Seal the lid of a sheet-metal battery box along its rear and both ends. The front needs nothing, since the lid slopes down over it there.

From the middle of the rear wall's outer face, x across and y rearward: the rear wall occupies y = 0 to −2, and the end walls have their outer faces at x = ±307 and are 2 thick. When shut, the lid's flat underside lies 4 above the walls' edges. The lid creases downward at y = −213. Its side flanges have inner faces at x = ±308 and are folded with an inside radius of 2, and a hinge rail begins at y = 3. Two toggle latches at the front pull the lid shut, and hand force should be enough. Dust, oil mist and splashes occur. We need 300 a year.

Raw sheet edges only 2 mm wide have to sink into the seal, so it must be soft: self-adhesive nitrile foam, 6 thick. Closed to 4 it is squeezed by a third, which hand latches can manage and which takes up the unevenness of folded walls.

The shape is a U in one piece, so the two rear corners have no joints. Each strip is 9 wide. At the ends it reaches x = ±307.5, half a millimetre clear of the lid's flanges, and at the rear y = 2, one clear of the hinge rail. The lid's flat face ends at x = ±306, so the outer 1.5 of each leg lies in the flange's bend, which presses the foam's edge down by 0.7. Foam this soft gives way, and 7.5 of the width still sticks to the flat. Most of the width lies inside the walls, which allows for a lid that sits a little off.

The legs stop at y = −209, 4 behind the crease, so that the foam needn't follow the lid round it. It is glued to the lid, where tools and cables don't rub it off, and cut with a steel-rule die.

CAD program (FreeCAD, mm):

```python
"""Gasket."""

import FreeCAD as App
import Part
from FreeCAD import Vector

TRAY_X = 307
LID_CREASE = -213
GASKET_T, GASKET_W = 6, 9
GASKET_X, GASKET_REAR, GASKET_FRONT = TRAY_X + 0.5, 2, LID_CREASE + 4
GASKET_HALF = [(GASKET_X - GASKET_W, GASKET_REAR - GASKET_W), (GASKET_X - GASKET_W, GASKET_FRONT), (GASKET_X, GASKET_FRONT), (GASKET_X, GASKET_REAR)]
GASKET_OUTLINE = GASKET_HALF + [(-x, y) for x, y in GASKET_HALF[::-1]]

points = [Vector(x, y, 0) for x, y in GASKET_OUTLINE]
profile = Part.Face(Part.makePolygon(points + points[:1]))
gasket = profile.extrude(Vector(0, 0, GASKET_T))

result = gasket
Part.show(result)
```
